The middle layer of a servo's case surrounds the motor and must carry its heat, about 2 W at the lasting load, to the air. It shows on the outside, in the brand's blue, which must not rub off.

Datum: centre of its lower end, z up; millimetres. It is 20.8 high and matches neighbours of 40×20 with R1.5 corners.

- Motor: Ø17, x 10.1, from z −0.4 to 19.1.
- Deck above: its floor, 37.6×17.6, hangs 1.2 in; bosses beside the motor hang 1.7. A Ø16 cup at x −10 reaches z 15.8, with an 11 mm square sensor under it to z 9.8.
- Bottom cover: corner pegs within 37.6×17.6, 1 high; two fingers, x −16.8 to −15.6, y ±5.7 to ±8.4, 3.5 high.
- Four M2 screws pass at ±17.5, ±7.5 and clamp the stack with up to 200 N each.
- Lead: leaves at the −x end, at the lower edge, in a rubber grommet 6.9×3.5 that wants 0.3 of squeeze.
- Seals: an O-ring of 0.6 cord, in a groove of each neighbour, presses on each end, its centre line 0.8 in from the outside.

50,000 a year, outdoors.

Heat asks for metal, and lasting blue asks for an alloy that anodises well. Common die-casting alloys don't, so I use 6063-T6, extruded, sawn to length and anodised.

Almost everything inside runs straight through, which suits an extrusion. The section has a 1.3 mm wall, a room for the cup and sensor, and a ring round the motor. That ring is extruded at 16.6 mm and bored to 17.1 mm, leaving 0.05 mm round the motor, a short way for the heat. At the far end the motor's pocket opens into the two screw channels. At the lead's end, two short ribs form the other channels.

Both ends are rebated 2 mm deep, leaving a rim of 1.1 mm. This locates the deck and the pegs with 0.1 mm of play, and clears the 1.7 mm bosses. The rims' ends carry the seals, so they are milled flat and smooth, not left as sawn. The lead's notch is milled 6.6 mm wide and 3.2 mm high, open downwards, so that the grommet can be laid in with the lead already through it.

The part in FreeCAD (millimetres):

```python
"""Middle case."""

import FreeCAD as App
import Part
from FreeCAD import Vector


class Gear:
    def __init__(self, module, teeth, shift, thinning, root_r):
        self.module, self.teeth, self.shift = module, teeth, shift
        self.thinning, self.root_r = thinning, root_r


CASE_L, CASE_W, CASE_R = 40, 20, 1.5
SLEEVE_H = 20.8
WALL = 1.2
PEG_PLAY = 0.1
SCREW_X = 17.5
SCREW_Y = 7.5
MOTOR_PINION, FIRST_WHEEL = Gear(0.3, 9, 0.5, 0.03, 0.1), Gear(0.3, 50, -0.5, 0.04, 0.15)
FIRST_PINION, SECOND_WHEEL = Gear(0.3, 13, 0.5, 0.035, 0.1), Gear(0.3, 50, -0.5, 0.035, 0.15)
SECOND_PINION, THIRD_WHEEL = Gear(0.4, 10, 0.5, 0.05, 0.12), Gear(0.4, 37, -0.375, 0, 0.24)  # roots at 630 MPa at stall
THIRD_PINION, OUTPUT_WHEEL = Gear(0.5, 11, 0.5, 0.07, 0.15), Gear(0.5, 34, -0.5, -0.03, 0.3)  # 388 N and roots at 660 MPa at stall
MESHES = [(MOTOR_PINION, FIRST_WHEEL), (FIRST_PINION, SECOND_WHEEL), (SECOND_PINION, THIRD_WHEEL), (THIRD_PINION, OUTPUT_WHEEL)]
CENTRES = [pinion.module * ((pinion.teeth + wheel.teeth) / 2 + pinion.shift + wheel.shift) for pinion, wheel in MESHES]
X_OUTPUT = -10
X_MIDDLE = X_OUTPUT + CENTRES[3]
X_MOTOR = X_MIDDLE + CENTRES[0]
MOTOR_BORE, MOTOR_CORED_D, RIM, REBATE_H, REBATE_R, EDGE_BREAK = 17.1, 16.6, WALL - PEG_PLAY, 2, 1.6, 0.15
SLEEVE_WALL, CHANNEL_RIB_Y, CHANNEL_RIB_L, PROFILE_R = 1.3, 5.6, 1.6, 0.4
NOTCH_W = 6.6
NOTCH_H = 3.2


def upright_edges(shape):
    return [e for e in shape.Edges if e.BoundBox.ZLength > 1]


def case_block(z, height, inset=0, radius=CASE_R):
    length, width = CASE_L - 2 * inset, CASE_W - 2 * inset
    block = Part.makeBox(length, width, height, Vector(-length / 2, -width / 2, z))
    return block.makeFillet(radius, upright_edges(block))


def slot(a, b, radius):
    """A slot between the end centres a and b, as high as the sleeve."""
    along = (b - a).normalize() * radius
    side = Vector(-along.y, along.x, 0)
    edges = [
        Part.LineSegment(a - side, b - side).toShape(),
        Part.Arc(b - side, b + along, b + side).toShape(),
        Part.LineSegment(b + side, a + side).toShape(),
        Part.Arc(a + side, a - along, a - side).toShape(),
    ]
    return Part.Face(Part.Wire(edges)).extrude(Vector(0, 0, SLEEVE_H))


def sleeve_rooms():
    """A room for the potentiometer, a ring for the motor and a channel for each screw."""
    channel_r = CASE_W / 2 - SLEEVE_WALL - SCREW_Y
    motor = Vector(X_MOTOR, 0, 0)

    room = case_block(0, SLEEVE_H, SLEEVE_WALL, channel_r)
    room = room.cut(Part.makeBox(CASE_L, CASE_W, SLEEVE_H, Vector(X_MOTOR, -CASE_W / 2, 0)))
    room = room.cut(Part.makeCylinder(MOTOR_BORE / 2 + WALL, SLEEVE_H, motor))
    room = room.makeFillet(2 * PROFILE_R, [e for e in upright_edges(room) if e.CenterOfMass.x > 0])
    rib_x = SLEEVE_WALL - CASE_L / 2
    rib_reach = CHANNEL_RIB_L - WALL / 2
    for y in (-CHANNEL_RIB_Y, CHANNEL_RIB_Y):
        room = room.cut(slot(Vector(rib_x - rib_reach, y, 0), Vector(rib_x + rib_reach, y, 0), WALL / 2))

    motor_room = Part.makeCylinder(MOTOR_CORED_D / 2, SLEEVE_H, motor)
    motor_room = motor_room.fuse(slot(Vector(SCREW_X, -SCREW_Y, 0), Vector(SCREW_X, SCREW_Y, 0), channel_r))
    motor_room = motor_room.removeSplitter()
    corners = [
        e for e in upright_edges(motor_room)
        if e.CenterOfMass.x < SCREW_X and 1 < abs(e.CenterOfMass.y) < SCREW_Y - 1
    ]
    motor_room = motor_room.makeFillet(PROFILE_R, corners)
    return room, motor_room


sleeve = case_block(0, SLEEVE_H)
sleeve = sleeve.makeChamfer(EDGE_BREAK, [e for e in sleeve.Edges if e.BoundBox.ZLength < 0.01])
for space in sleeve_rooms():
    sleeve = sleeve.cut(space)

# rebates, motor bore and grommet notch
for z in (0, SLEEVE_H - REBATE_H):
    sleeve = sleeve.cut(case_block(z, REBATE_H, RIM, REBATE_R))
sleeve = sleeve.cut(Part.makeCylinder(MOTOR_BORE / 2, SLEEVE_H + 2, Vector(X_MOTOR, 0, -1)))
sleeve = sleeve.cut(
    Part.makeBox(4 * WALL, NOTCH_W, 2 * NOTCH_H, Vector(-CASE_L / 2 - 2 * WALL, -NOTCH_W / 2, -NOTCH_H))
)

result = sleeve.removeSplitter()
Part.show(result)
```
